Rotor shaft of a 60,000 rpm motor spindle. Datum: its collet-end face, z = 0.
- Collet: ISO 15488 ER8, mouth 8 mm, 8 degrees a side, tool shanks to 5 mm. Its nut, M10 x 0.75, is tightened to 5 N m; the nut's rear edge lies between z = 6.3 and 8.55.
- A 2 mm flat spanner holds the shaft between that nut and the nose at z = 11.2.
- Front bearings, 10 bore, with spacer: z = 21 to 39, clamped from the front by an M10 x 0.75 nut 9.6 long. The pair may be 0.5 under its width.
- Two balance rings, 6 bore, 4 long, at z = 44 and 92; between them a bonded magnet, 6.05 bore.
- Rear bearing, 5 bore, 3 wide, front face at z = 100.3, pushed forwards by 15 N.
- Everything behind z = 44 passes a 12 mm bore.
- Load: 49 N sideways at z = -4.5, 50 N thrust.
- 300 a year.

Run-out and stiffness govern here. I turn the shaft from 31CrMoV9, nitride it for hard seats with little distortion, and grind cone and journals true to each other. Threads and the cone's thin rim stay un-nitrided, as they need toughness.

Bearings and clamping nut go on from the front, over the collet thread, so nothing ahead of the journal exceeds 10 mm. A 12.5 mm collar stops the pair. The journal begins at z = 21.8, 0.8 inside the first bearing, so the nut still clamps a narrow pair.

Flats 8 across run from z = 7 to 11. With the collet nut fully back, 2.4 mm of them stays free for the spanner. Here 5 N m gives about 74 MPa of shear; the side force gives only 18 MPa at the 9 mm neck.

A 5.2 mm bore, 18 deep, takes long tool shanks. The magnet seat is 6.02: a press fit for the rings, with 0.03 left for the magnet's bond.

CAD program (OpenSCAD, mm):

```openscad
// Shaft.

$fn = 96;
eps = 0.01;

FLANGE_D = 63;
FLANGE_L = 26;
HOLDER_L = 102;
JOURNAL_D = 10;
FRONT_W = 5;
TAIL_D = 5;
REAR_W = 3;
PRESS = 0.02;
INNER_LAND = 12.5;
SPACER_L = 8;
RING_BORE = 6;
ROTOR_D = 11;
RING_L = 4;
ROTOR_SEAT_D = RING_BORE + PRESS;
NOSE_L = 23;
SLEEVE_L = 94;
BEARING_AT = 7.5;
CORE_AT = 34.5;
SHOULDER_AT = BEARING_AT + 2 * FRONT_W + SPACER_L;
NOSE_HEAD_L = 2.3;
NOSE_CAP_L = NOSE_HEAD_L + BEARING_AT;
CAP_SPIGOT_L = 8;
CAP_BEARING_AT = 0.8;
HOLDER_X = -FLANGE_L - HOLDER_L;
SLEEVE_X = HOLDER_X - NOSE_L;
SHAFT_X = -164.5;
CAP_X = SLEEVE_X + SLEEVE_L - CAP_SPIGOT_L;
ER_D = 8;
ER_SLOPE = 2 * tan(8);
ER_GAUGE_AT = 4.5;
NUT_L = 10.8;
FRONT_NUT_L = NOSE_CAP_L - 0.2;
SHAFT_OUTSIDE = SLEEVE_X - SHAFT_X;

// for a flat spanner 2 thick, which clears the nut over the collet's range
NECK_D = 9;
SHAFT_FLATS = 8;
FLATS_AT = 9;
FLATS_L = 4;

JOURNAL_AT = SHAFT_OUTSIDE + BEARING_AT;
SHAFT_COLLAR_AT = SHAFT_OUTSIDE + SHOULDER_AT;
ROTOR_AT = SHAFT_OUTSIDE + CORE_AT - RING_L;
TAIL_AT = CAP_X + CAP_BEARING_AT - SHAFT_X;
SHAFT_L = TAIL_AT + REAR_W + 0.3;
SHAFT_COLLAR_L = 1.5;
TOOL_BORE_D = 5.2;
TOOL_BORE_L = 18;
CENTRE_D = 2;
PILOT_L = 1.1;  // passes beyond the nut's thread as the collet closes
NUT_DRAW = 0.8;  // the journal begins inside the bearing, so that the labyrinth nut clamps the narrowest matched pair

// threads: start, end
COLLET_THREAD = [PILOT_L, NUT_L - ER_GAUGE_AT];
FRONT_THREAD = [JOURNAL_AT - FRONT_NUT_L, JOURNAL_AT - 1.3];

// grooves: root diameter, start, end
SHAFT_GROOVES = [
    [NECK_D, COLLET_THREAD[1], FRONT_THREAD[0]],
    [NECK_D, FRONT_THREAD[1], JOURNAL_AT + NUT_DRAW]
];

// outlines: diameter, z
EDGE = 0.1;  // outside edges are broken
COLLAR_END = SHAFT_COLLAR_AT + SHAFT_COLLAR_L;
SHAFT_OUT = [
    // lead-in for the thread
    [NECK_D, 0], [NECK_D, PILOT_L], [JOURNAL_D, PILOT_L + 0.5],
    [JOURNAL_D, SHAFT_COLLAR_AT],
    [INNER_LAND - 2 * EDGE, SHAFT_COLLAR_AT], [INNER_LAND, SHAFT_COLLAR_AT + EDGE],
    [INNER_LAND, COLLAR_END - EDGE], [INNER_LAND - 2 * EDGE, COLLAR_END],
    [ROTOR_D, COLLAR_END],
    [ROTOR_D, ROTOR_AT - EDGE], [ROTOR_D - 2 * EDGE, ROTOR_AT],
    [ROTOR_SEAT_D, ROTOR_AT],
    [ROTOR_SEAT_D, TAIL_AT - EDGE], [ROTOR_SEAT_D - 2 * EDGE, TAIL_AT],
    [TAIL_D, TAIL_AT],
    // lead-in for the rear bearing
    [TAIL_D, SHAFT_L - 0.3], [TAIL_D - 0.4, SHAFT_L]
];

// collet cone, then a blind hole that ends in the drill's point
SHAFT_BORE = [
    [ER_D + eps * ER_SLOPE, -eps],
    [TOOL_BORE_D, (ER_D - TOOL_BORE_D) / ER_SLOPE],
    [TOOL_BORE_D, TOOL_BORE_L],
    [0, TOOL_BORE_L + TOOL_BORE_D / 2 * tan(90 - 140 / 2)]
];


// The solid between an outline and the axis.
module turned(outline) {
    last = outline[len(outline) - 1];
    rotate_extrude()
        polygon(concat(
            [[0, outline[0][1]]],
            [for (p = outline) if (p[0] > 0) [p[0] / 2, p[1]]],
            [[0, last[1]]]
        ));
}

module groove(root, start, end) {
    translate([0, 0, start])
        linear_extrude(end - start)
            difference() {
                circle(d = FLANGE_D);
                circle(d = root);
            }
}

// What is milled away to leave flats; the first faces +x.
module flats(across, start, end, count = 2) {
    for (k = [0 : count - 1])
        rotate([0, 0, k * 360 / count])
            translate([across / 2, -across / 2, start])
                cube([across, across, end - start]);
}

module centre_hole() {
    depth = CENTRE_D * cos(30);
    translate([0, 0, SHAFT_L - depth])
        cylinder(h = depth + eps, r1 = 0, r2 = CENTRE_D / 2 * (depth + eps) / depth);
}

module shaft() {
    difference() {
        turned(SHAFT_OUT);
        turned(SHAFT_BORE);
        for (neck = SHAFT_GROOVES)
            groove(neck[0], neck[1], neck[2]);
        flats(SHAFT_FLATS, FLATS_AT - FLATS_L / 2, FLATS_AT + FLATS_L / 2);
        centre_hole();
    }
}

shaft();
```
